Four M6 screws hold a gripper's glass-filled polyamide foot onto threaded steel inserts. Damp polyamide creeps under their load, so each screw needs a part that carries its clamp force past the plastic.

- Foot: 4.2 mm thick, with a through hole of 8.95 mm.
- Screw: M6, tightened to 5 N m, about 4.2 kN; the bearing collar under its head is 10.5 mm across.
- Insert below: 9 mm across, flush with the joint.
- The foot itself must still be gripped, lightly, when the screw is tight.
- The part must stay in the foot when the screws are out, as they are undone over food.
- Wash-down area; 12,000 a year.

The load path is a short tube between screw collar and insert, turned from 316 stainless tube.

It is 9 mm outside, which matches the insert, and 6.4 mm inside, which clears the M6 thread. With 0.1 mm chamfers on the outer edges, each end face is π/4 × (8.8² − 6.4²) = 28.7 mm². At 4.2 kN that is about 145 MPa, which the steel takes without yielding.

Length is the critical size: 4.15 mm in a 4.2 mm foot. The collar overlaps the plastic round the hole, presses it down by 0.05 mm, then lands on the sleeve. The foot is gripped, but the screw's load goes through steel.

The outside is knurled to 9.2 mm over its crests, 0.25 mm more than the hole. A plain 9 mm outside, 0.05 mm larger than the hole, would not surely keep the sleeve in the foot when the screw is taken out: soaked polyamide swells by some 0.4%, which opens the hole by about 0.04 mm, and creep eases what grip is left. The crests are still 0.21 mm larger than the wet hole, so the teeth keep their bite.

CAD program (build123d, mm):

```python
"""Sleeve."""

from build123d import *

DISC_T = 4.2  # the foot's thickness under the screw's collar
SLEEVE_D, SLEEVE_BORE, SLEEVE_CHAMFER = 9, 6.4, 0.1
SLEEVE_L = DISC_T - 0.05  # the head clamps the foot before it lands on the sleeve
BASE = (Align.CENTER, Align.CENTER, Align.MIN)

# Pressed into the gripper's foot, it takes the screw's load from the head to the insert
# Its outside is knurled, 9.2 mm over the crests; the teeth are not drawn
with BuildPart() as sleeve:
    Cylinder(SLEEVE_D / 2, SLEEVE_L, align=BASE)
    chamfer(sleeve.edges().filter_by(GeomType.CIRCLE), SLEEVE_CHAMFER)
    Hole(SLEEVE_BORE / 2)

result = sleeve.part
```
